A toy motor needs a sprung contact on each side of its commutator. The commutator is 4.0 across, has three copper segments with 0.3 slits, and turns at up to 16,500 rpm. The contact carries up to 1.6 A and should last 20 hours with contact grease. About 0.2 N is the right pressure.

Seen along the shaft from its axis: contact is at axis height, 2.0 to the side. The support is a terminal strip, 2.1 wide, whose inner face stands 2.6 to the side and ends 4.6 below the axis. It has a 0.8 peg, 5.65 below, to be upset over your part. Along the shaft there is 2.9 of flat copper, and end play uses up to 0.5 of it. 4,000,000 pieces a year, at the lowest cost that meets the life.

Twenty hours don't need carbon, so the brush is a single leaf that is both spring and contact. Hard phosphor bronze strip, 0.1 thick and 2.1 wide, is stamped and bent in a progressive die.

From the terminal's edge to the contact is 4.6 mm. There 0.2 N bends the leaf by about 0.34 mm and causes 0.92 N mm / 0.0035 mm³ = 263 MPa, well within hard bronze. The knee is bent further than it sits, to provide that push.

The leaf rises along the terminal, leans inward by 12° above it and straightens to lie flat on the copper. It runs 1.5 past the axis. A slot 0.3 wide and 2.8 deep splits the end into two fingers, so one can keep contact when the other bounces at a slit. A 0.82 hole takes the peg.

CAD program (CadQuery, mm):

```python
"""Brush."""

from math import radians, tan
import cadquery as cq

TRACK_D = 4
STEM_W = 5
STRIP_W = 2.1
PEG_Y = -5.65
PEG_HOLE = 0.82
BRUSH_T, BRUSH_FOOT, BRUSH_KNEE, BRUSH_KINK, BRUSH_TIP = 0.1, -7.1, -4.4, 12, 1.5
BRUSH_R = 0.5
FORK_W = 0.3
FORK_L = 2.8

root, tip = (STEM_W + BRUSH_T) / 2, (TRACK_D + BRUSH_T) / 2
rise = (root - tip) / tan(radians(BRUSH_KINK))

# Corners of the strip seen on edge, either side of its middle
half = BRUSH_T / 2
skew = half * tan(radians(BRUSH_KINK / 2))
knee_left = (root - half, BRUSH_KNEE - skew)
knee_right = (root + half, BRUSH_KNEE + skew)
bend_left = (tip - half, BRUSH_KNEE + rise - skew)
bend_right = (tip + half, BRUSH_KNEE + rise + skew)


def edges_at(a, b):
    """Selector for the two upright edges through a and b."""
    return cq.selectors.NearestToPointSelector((*a, 0)) + cq.selectors.NearestToPointSelector((*b, 0))


brush = (
    cq.Workplane("XY")
    .polyline([
        (root - half, BRUSH_FOOT),
        (root + half, BRUSH_FOOT),
        knee_right,
        bend_right,
        (tip + half, BRUSH_TIP),
        (tip - half, BRUSH_TIP),
        bend_left,
        knee_left,
    ])
    .close()
    .extrude(STRIP_W / 2, both=True)
    .edges(edges_at(knee_left, bend_right))
    .fillet(BRUSH_R)
    .edges(edges_at(knee_right, bend_left))
    .fillet(BRUSH_R + BRUSH_T)
)

peg_hole = cq.Workplane("YZ").center(PEG_Y, 0).circle(PEG_HOLE / 2).extrude(STEM_W)
fork = cq.Workplane("YZ").center(BRUSH_TIP, 0).slot2D(2 * FORK_L, FORK_W).extrude(STEM_W)

result = brush.cut(peg_hole).cut(fork)
```
